A window of glass, 94 mm across, is held in an instrument's screw-on cover by a ring from behind. Depths are from the glass's inner face, going inward.

- The cover has a female M96 x 1.5 thread from 2.5 to 10 mm, and a relief 96.3 mm across between the thread and the glass.
- In front of the glass lies a rubber gasket, 82 to 88 mm across, which the ring must squeeze by 0.4 mm.
- Behind sits a fixed display, 88.2 mm across at its face, 2.9 mm deep, and 89.2 mm at 10 mm. The ring turns round it with the cover and must not rub.
- After a knock the display may rise off its clips, but by less than 0.8 mm; the ring has to stop it there.
- A circle of 75 mm must stay clear to view.
- It is tightened with a pin key, from behind.
- -40 to 60 °C, 3,000 a year.

The ring carries little more than the gasket's push, so a moulded thread is enough and saves machining. I choose PBT with 30% glass for its stiffness; two slides in the mould form the M96 x 1.5 thread.

It is 10 mm long and fills the cover's thread. A quarter turn past touching moves it 0.375 mm, about the squeeze that the gasket needs.

The bore is 91 mm, which clears the fixed display by 0.9 mm a side and leaves 1.6 mm under the thread's root. Next to the glass it closes to a lip of 84 mm. The lip lies behind the gasket's band, so it presses the glass nearly opposite its support, and it stays outside the 75 mm view.

The lip is 2.3 mm thick, so the display can rise only 0.6 mm before it meets it. Four slots, 6 mm wide and 1.5 mm deep, take the key on the far end.

The part in OpenSCAD (millimetres):

```openscad
// Retaining ring. z runs from its far end toward the glass, whose inner face is at z = 10.
// HOUSING_MOUTH and FACE_Z, the display's face, are heights in the housing; SEAT_Z, GLASS_Z and RETAINER_Z count from the housing's mouth.

$fn = 240;

HOUSING_MOUTH = 38;
SEAT_Z = 26.5;
GLASS_T = 4;
GASKET_T = 2;
GASKET_SQUEEZE = 0.4;
GLASS_Z = SEAT_Z - GASKET_T + GASKET_SQUEEZE - GLASS_T;
RETAINER_THREAD = 96;  // M96 x 1.5
RETAINER_BORE = 91;
RETAINER_LIP = 84;
RETAINER_L = 10;
RETAINER_SLOT = 6;
RETAINER_Z = GLASS_Z - RETAINER_L;
FACE_Z = 56;
DRAFT = 1;
SHELL_LIFT = 0.6;  // the display's rise until the lip stops it: less than 0.8, so its clips take it back after a knock
eps = 0.01;

// The solid of a closed [diameter, height] profile.
module turned(profile)
    rotate_extrude()
        polygon([for (p = profile) [p[0] / 2, p[1]]]);

function narrowed(d, length, draft) = d - 2 * abs(length) * tan(draft);

module retainer_room() {
    lip = FACE_Z + SHELL_LIFT - HOUSING_MOUTH - RETAINER_Z;
    turned([
        [0, -eps], [RETAINER_BORE, -eps], [RETAINER_BORE, 0],
        [narrowed(RETAINER_BORE, lip, DRAFT), lip - 0.5], [RETAINER_BORE - 1.2, lip],
        [RETAINER_LIP + 0.2, lip], [RETAINER_LIP, RETAINER_L],
        [RETAINER_LIP, RETAINER_L + eps], [0, RETAINER_L + eps]
    ]);
}

module retainer() {
    difference() {
        cylinder(d = RETAINER_THREAD, h = RETAINER_L);
        retainer_room();
        for (a = [45 : 90 : 315])  // slots for the key that tightens it
            rotate([0, 0, a])
                translate([RETAINER_BORE / 2, 0, 0])
                    cube([RETAINER_SLOT, RETAINER_SLOT, 3], center = true);
    }
}

retainer();
```
